An ultrasonic ranger rings like a small bell, and if its case touches the robot's hard plastic front, the sensor hears its own echo. This piece holds the ranger in the panel and keeps the two apart.

The ranger is a cylinder 22.5 mm in diameter and 19.6 mm long; its face should stand 1.6 mm proud of the panel. The panel is 3 mm thick, gently curved, with a 25 mm hole square to its surface. Both pieces are pushed in from the front by hand and must stay put without screws, on a machine that is wiped down and splashed. Three per robot make 4,500 a year.

Only 1.25 mm is left between ranger and hole, and it has to grip, seal and damp at once. A soft sleeve does all three, so I mould it in EPDM, which stands water and cleaning agents.

Free, it is 25.5 mm outside and 22 mm inside, a wall of 1.75 mm. Inside the hole that wall is squeezed to 1.25 mm, by 29%. The squeeze holds the ranger by friction and closes the gap to water.

The barrel reaches 9 mm behind the panel's surface. It passes through the 3 mm wall and covers about half the ranger's length. The squeezed 3 mm hold the ranger straight; the 6 mm behind have no panel round them and grip only lightly, by a stretch of 2%. There the rubber swells to 25.9 mm, which helps to keep the sleeve in its 25 mm hole.

A flange 28.5 mm across and 1 mm thick stays outside. It stops the sleeve from being pushed through and covers the edge of the hole. The ranger's face stands 0.5 mm in front of the flange, so the rubber does not shade its beam.

The model, in FreeCAD:

```python
"""Sonar sleeve."""

import FreeCAD as App
import Part
from FreeCAD import Vector

SONAR_HOLE = 25

SONAR_D, SLEEVE_FLANGE, SLEEVE_SEAT = 22.5, 28.5, 0.1

body = Part.makeCylinder((SONAR_HOLE + 0.5) / 2, 9 + SLEEVE_SEAT, Vector(0, 0, -9))
flange = Part.makeCylinder(SLEEVE_FLANGE / 2, 1, Vector(0, 0, SLEEVE_SEAT))
bore = Part.makeCylinder((SONAR_D - 0.5) / 2, 12, Vector(0, 0, -10))
sleeve = body.fuse(flange).cut(bore).removeSplitter()

result = sleeve
Part.show(result)
```
